The upper face of a 100 mm cube satellite needs a cover that carries two solar cells and a sensor board. Positions are (x, y) from the face's centre, y toward the rear, in mm.
- It lies on seats 1 mm below the rails' outer plane, between rails 83 apart and end lugs 99 apart.
- M2.5 screws with 5.2 washers hold it at (±37.5, ±44.5), and on outlying seats at (−18, −52.5) and (0, 52.5).
- Two bonded cells on 82 x 42 films, centred at y ±28; their outer corners are cropped 13.5.
- Sensor board 50 x 13, centred at x 6; M2 screws at x −15 and 27, y ±3.75.
- Cables come up at x −9.5 and 20, y 0.
- 20 g at launch; vacuum.
- Two a year.

A flat cover with holes needs no machining, so it is laser cut from 1 mm 6061-T6 sheet and deburred. One millimetre brings its outer face level with the rails.

The body is 82.5 x 98.5 mm, which leaves 0.25 mm to the rails and end lugs. That also just holds the 82 mm cell films. Two 6.5 mm wide tabs reach the outlying screws, so each end is also held between its corners without taking room from a cell. The four corner screws use the cells' cropped corners.

Between the films lies a 14 mm strip, enough for the 13 mm sensor board. Its cables pass two 6 mm holes under the board. Screw holes are cut at 2.9 mm for M2.5 and 2.4 mm for M2, with room for the laser's tolerance.

The model, in CadQuery:

```python
"""Top panel."""

import math
import cadquery as cq

BOTH = (1, -1)
CORNERS = [(a, b) for a in BOTH for b in BOTH]
M2 = 2
M2_5 = 2.5
CUT = {M2: 2.4, M2_5: 2.9}
CUBE = 100
RAIL = 8.5
HALF = CUBE / 2
RAIL_IN = HALF - RAIL
END = 49.5
PANEL = 1
PANEL_PLAY = 0.25
LUG = 5.5
LUG_WIDTH = 6.5
LUG_Y = 52.5
LUG_FACE = END + LUG
TOP_TAB_X = -18
PANEL_SCREW_AT = (37.5, 44.5)
SENSOR_SCREWS = [(x, y) for x in (-15, 27) for y in (3.75, -3.75)]
SENSOR_LEAD_X = -9.5
SOLAR_LEAD_X = 20
LEAD_HOLE = 6
LEAD_HOLES = [(SENSOR_LEAD_X, 0), (SOLAR_LEAD_X, 0)]


def four(at):
    return [(a * at[0], b * at[1]) for a, b in CORNERS]


def deck_panel(front_tab_x):
    tabs = [(front_tab_x, -LUG_Y), (0, LUG_Y)]
    outline = (
        cq.Workplane("XY")
        .rect(2 * (RAIL_IN - PANEL_PLAY), 2 * (END - PANEL_PLAY))
        .extrude(PANEL)
    )
    for x, y in tabs:
        outline = outline.union(
            cq.Workplane("XY")
            .center(x, math.copysign(LUG_FACE / 2, y))
            .rect(LUG_WIDTH, LUG_FACE)
            .extrude(PANEL)
        )
    return (
        outline.edges("|Z")
        .fillet(0.5)
        .faces(">Z")
        .workplane(origin=(0, 0, 0))
        .pushPoints(four(PANEL_SCREW_AT) + tabs)
        .hole(CUT[M2_5])
    )


panel = (
    deck_panel(TOP_TAB_X)
    .faces(">Z")
    .workplane(origin=(0, 0, 0))
    .pushPoints(SENSOR_SCREWS)
    .hole(CUT[M2])
    .pushPoints(LEAD_HOLES)
    .hole(LEAD_HOLE)
)

result = panel
```
